The pallet conveyor stands on pairs of steel legs. This cross member keeps a pair upright and at the right spacing.

1. It fits between two parallel steel faces 930 mm apart and is welded to both. The legs' middles are 990 mm apart.
2. Each pair has three: 240 and 490 mm above the floor between the legs, and at 630 mm between the beams on top of them. One more ties two legs of a roller conveyor at the same gap.
3. A pallet that is pushed straight on the chains loads each pair with 1 kN sideways, 670 mm above the floor. The feet don't resist tilting.
4. The narrowest leg face is 40 mm wide.
5. Painted, indoors, and lifted by forklift when the conveyor moves.
6. 3,750 a year.

With 3,750 a year and two flat faces to meet, the cheapest piece is a straight saw cut. The rung is S235 rectangular tube, cut square to 930 mm and welded round both ends.

The sideways push makes 1 kN x 0.67 m = 670 N m, which the legs take as 0.68 kN up and down. That shear bends the rungs at their ends with 0.68 x 0.465 = 315 N m in all. The tube is 30 x 40 x 2 mm with its 40 mm side upright, and has a section modulus of 2.9 cm³. If one rung took everything it would see about 109 MPa, and three share it.

The 30 mm width leaves at least 5 mm of leg face on each side for the weld. There are no holes, so any rung fits any place.

The part in FreeCAD (millimetres):

```python
"""Stand rung, drawn on end: its length runs up z from 0, and the 40 mm side, upright in the stand, lies along y."""

import FreeCAD as App
import Part
from FreeCAD import Vector

STRAND = 495
BEAM_W = 60

width, height, wall, length = 30, 40, 2, 2 * STRAND - BEAM_W


def upright_edges(shape):
    return [e for e in shape.Edges if e.BoundBox.ZLength > length / 2]


outside = Part.makeBox(width, height, length, Vector(-width / 2, -height / 2, 0))
outside = outside.makeFillet(wall, upright_edges(outside))
inside = Part.makeBox(width - 2 * wall, height - 2 * wall, length, Vector(wall - width / 2, wall - height / 2, 0))

result = outside.cut(inside)
Part.show(result)
```
